- Fixed lowest cover of a household robot's lifting column. It hides the moving stages and keeps fingers and cloth out.
- It stands on a flange, z = 0, which is 226 mm wide at its narrowest. A spigot 207.7 mm square, with 5 mm corner radii, rises 14 mm from the flange into the sleeve.
- The top edge is at z = 483.5. A guide ring with the same 207.7 mm square outline enters 23 mm there.
- Inside, a 186 mm square cover slides up and down on the same axis and must not be touched.
- Someone may push a side with a hand: take 50 N in the middle.
- White, wiped clean, indoors. 30 a year.

Thirty tall square tubes a year pay for no mould, and a print this size is slow and shows its layers. Sheet gives a clean face. The sleeve is one piece of white ABS, about 830 x 483.5 mm, cut by laser, bent hot round a form and welded into a tube. The weld runs down the back.

The inside is 208 mm square, so both spigots slip in with 0.15 mm a side for glue. The form gives 5 mm corners inside and 8 mm outside.

The wall is 3 mm, which makes the outside 214 mm. The sliding cover is 11 mm away. By the formula for a simply supported strip, 50 N bows a 3 mm side by about 6 mm. In bending, a 2 mm side would be 3.4 times as soft.

There are no holes or screws, so the faces stay plain.

CAD program (CadQuery, mm):

```python
"""Low sleeve. Z counts from the floor here: the flange that it stands on, the brief's z = 0, is at z = 214.5."""

import cadquery as cq

DECK_TOP = 208
COVER_T = 2.5
COVER_TOP = DECK_TOP + COVER_T
PLINTH_T = 4
LOW_W, SLEEVE_T, SLEEVE_R = 214, 3, 8
LOW_TOP = 698


def square(width, radius):
    return cq.Sketch().rect(width, width).vertices().fillet(radius)


width, z0, z1 = LOW_W, COVER_TOP + PLINTH_T, LOW_TOP
bore = (
    cq.Workplane("XY", origin=(0, 0, z0))
    .placeSketch(square(width - 2 * SLEEVE_T, SLEEVE_R - SLEEVE_T))
    .extrude(z1 - z0)
)

result = (
    cq.Workplane("XY", origin=(0, 0, z0))
    .placeSketch(square(width, SLEEVE_R))
    .extrude(z1 - z0)
    .cut(bore)
)
```
